A small racing quadcopter carries its battery on a plate above the electronics; 2,000 of these plates are needed a year. Measured from the plate's centre, with x pointing aft, it rests on four 5 mm posts tapped M3 at x = ±22.8, y = ±24.5 mm. The pack is 72 x 35 x 35 mm, lies lengthwise on the centre and is held by a 20 mm strap passed round pack and plate; with an action camera it presses down with up to 16 N. Two receiver aerials, less than 3 mm thick, must come up just behind the pack, 10 mm either side of the centre line. A camera cage stands ahead of x = -45.5 mm, and propeller tips sweep to 46.5 mm from the centre along the lines through the posts. Broken plates must be cheap to replace.

The pack sets the body of the plate: 38 mm wide under the strap for a 35 mm pack, narrowing to 32 mm at the front and 30 mm at the rear, and 88 mm long, which ends 1.5 mm short of the cage. The posts stand outside that width, so four tapering ears reach out to them, ending 37.2 mm from the centre and well inside the propeller tips. The strap lies in the dip between the ears, with its edges about 1 mm up their slopes.

I rout it from 2 mm phenolic laminate, which is cheap to replace and needs no die. Taking the whole 16 N at mid-span between posts 45.7 mm apart, the stress is 16 x 45.7 / 4 / (38 x 2² / 6) = 7 MPa, low for this sheet. Corners are rounded to 4 mm, which also eases the ears into the body. The post holes are 3.2 mm for M3 screws. Two 3 mm holes at x = 38 mm let the aerials out, with their edges 0.5 mm behind the pack's end.

CAD program (CadQuery, mm):

```python
"""Top plate."""

from math import acos, atan2, cos, hypot, radians, sin
import cadquery as cq

M3_CLEAR = 3.2
ARM_ANGLE = 47
ROTORS = {  # heading of the arm, sense seen from above (1: anticlockwise), heading of a blade
    "front left": (180 + ARM_ANGLE, -1, 73),
    "front right": (180 - ARM_ANGLE, 1, 48),
    "rear right": (ARM_ANGLE, -1, 53),
    "rear left": (-ARM_ANGLE, 1, 54),
}
HEADINGS = [heading for heading, _, _ in ROTORS.values()]
POST_AT = 33.5
POST_HOLES = [(POST_AT * cos(radians(h)), POST_AT * sin(radians(h))) for h in HEADINGS]
TOP_T, TOP_W, EAR_R, EAR_ROOT_W = 2, 38, 3.7, 15
TOP_FRONT, TOP_FRONT_W, TOP_REAR, TOP_REAR_W = -44, 32, 44, 30
EAR_FROM, EAR_TO, SHOULDER_W = 11, 33, 33
TOP_CORNER_R = 4
AERIAL_HOLE, AERIAL_AT = 3, (38, 10)


def teardrop(radius, tip_x, tip_w, thickness):
    """A circle whose tangents run to a blunt tip on -x."""
    touch = atan2(tip_w / 2, tip_x) - acos(radius / hypot(tip_x, tip_w / 2))
    x, y = radius * cos(touch), radius * sin(touch)
    return (
        cq.Workplane("XY")
        .moveTo(x, y)
        .lineTo(tip_x, tip_w / 2)
        .lineTo(tip_x, -tip_w / 2)
        .lineTo(x, -y)
        .threePointArc((radius, 0), (x, y))
        .close()
        .extrude(thickness)
    )


half = [
    (TOP_FRONT, TOP_FRONT_W / 2),
    (-EAR_TO, SHOULDER_W / 2),
    (-EAR_FROM, TOP_W / 2),
    (EAR_FROM, TOP_W / 2),
    (EAR_TO, SHOULDER_W / 2),
    (TOP_REAR, TOP_REAR_W / 2),
]
plate = (
    cq.Workplane("XY")
    .polyline([(x, -y) for x, y in half] + half[::-1])
    .close()
    .extrude(TOP_T)
    .edges("|Z")
    .edges("<X or >X")
    .fillet(TOP_CORNER_R)
)

ear = teardrop(EAR_R, -POST_AT / 2, EAR_ROOT_W, TOP_T).translate((POST_AT, 0, 0))
for heading in HEADINGS:
    plate = plate.union(ear.rotate((0, 0, 0), (0, 0, 1), heading))

plate = (
    plate.faces(">Z")
    .workplane(origin=(0, 0, 0))
    .pushPoints(POST_HOLES)
    .hole(M3_CLEAR)
    .faces(">Z")
    .workplane(origin=(0, 0, 0))
    .pushPoints([AERIAL_AT, (AERIAL_AT[0], -AERIAL_AT[1])])
    .hole(AERIAL_HOLE)
)

result = plate
```
